- Drives a drone's propeller gear from a small electric motor.
- Datum: motor axis and the pinion's lower end face, z up; mm.
- Motor shaft: 1.0 diameter, knurled, entering from above; its tip is at z −0.2.
- Mating gear: acetal, 70 teeth, module 0.3, 20° pressure angle, profile shift −0.3. Its axis is 12.3 away, its teeth lie from z 0.3 to 2.3, and it may float 0.2 along its axis.
- Ratio wanted: between 5.5 and 6 to 1.
- Speed up to 32,000 rpm, one way only; torque up to 1.3 mN·m.
- Free height: z −1.3 to 3.5.
- Runs dry, in cooling air that carries some dust.
- Quantity: 800,000 a year.

Twelve teeth give 70 / 12 = 5.83 to 1 and fit the 12.3 mm centres at module 0.3. An ordinary 12-tooth wheel would be undercut at the roots, so the profile is shifted by +0.3, which matches the gear's −0.3 and leaves the centres unchanged. The tips measure 4.4 mm across.

PA6 is chosen because the gear is acetal, and unlike plastics wear less when they run dry. The load is light: 1.3 mN·m on a pitch radius of 1.8 mm is 0.72 N.

The width is 2.8 mm, so the gear's 2 mm face stays covered as it floats. The bore is 0.97 mm and presses onto the knurl, with almost 1 mm of plastic between it and the tooth roots. A lead-in at the top guides the shaft.

Teeth and bore are moulded in one mould half, which keeps them concentric.

The model, in build123d:

```python
"""Pinion."""

import math
from build123d import *

DRAFT = 1.0
MODULE = 0.3
PINION_TEETH = 12
SHIFT = 0.3
DEDENDUM = 1.4
PINION_BACKLASH = 0.03
MOTOR_SHAFT_D = 1.0
PINION_W = 2.8
PINION_PRESS = 0.03


def polar(r, angle):
    return r * math.cos(math.radians(angle)), r * math.sin(math.radians(angle))


def prism(sketch, z0, z1, draft=DRAFT, mode=Mode.ADD):
    """The sketch, laid at height z0 and extruded to z1, its sides leaning in by draft."""
    faces = [Pos(0, 0, z0) * (f if (f.normal_at().Z > 0) == (z1 > z0) else -f) for f in sketch.faces()]
    return extrude(faces, abs(z1 - z0), taper=draft, mode=mode)


def turned(profile, mode=Mode.ADD, at=(0, 0)):
    """The profile (radius, z), revolved about a vertical axis."""
    with BuildSketch(Plane.XZ, mode=Mode.PRIVATE) as sketch:
        Polygon(*profile, align=None)
    return revolve((Pos(*at) * sketch.sketch).faces(), Axis((*at, 0), (0, 0, 1)), mode=mode)


def toothed(teeth, shift, backlash):
    """A 20 degree involute wheel with a tooth on +x, thinned by its share of the backlash."""
    pitch = MODULE * teeth / 2
    base, tip, root = pitch * math.cos(math.radians(20)), pitch + MODULE * (1 + shift), pitch - MODULE * (DEDENDUM - shift)
    involute = lambda r: math.tan(math.acos(min(base / r, 1))) - math.acos(min(base / r, 1))
    thick = MODULE * (math.pi / 2 + 2 * shift * math.tan(math.radians(20))) - backlash
    half = lambda r: math.degrees(thick / (2 * pitch) + involute(pitch) - involute(r))
    with BuildSketch(mode=Mode.PRIVATE) as wheel:
        with BuildLine():
            edges = []
            for k in range(teeth):
                at = lambda r, side, k=k: polar(r, 360 * k / teeth + side * half(r))
                middle = (root + 1.4 * tip) / 2.4
                edges += [Edge.make_three_point_arc(*(at(r, side) for r in (root, middle, tip))) for side in (-1, 1)]
                edges += [Edge.make_line(at(tip, -1), at(tip, 1)), Edge.make_line(at(root, 1), at(root, -1, k + 1))]
            add(edges)
        make_face()
    return wheel.sketch


bore = (MOTOR_SHAFT_D - PINION_PRESS) / 2
with BuildPart() as pinion:
    prism(toothed(PINION_TEETH, SHIFT, PINION_BACKLASH), 0, PINION_W, 0)
    turned([(0, 0), (bore, 0), (bore, PINION_W - 0.3), (bore + 0.12, PINION_W), (0, PINION_W)], Mode.SUBTRACT)

result = pinion.part
```
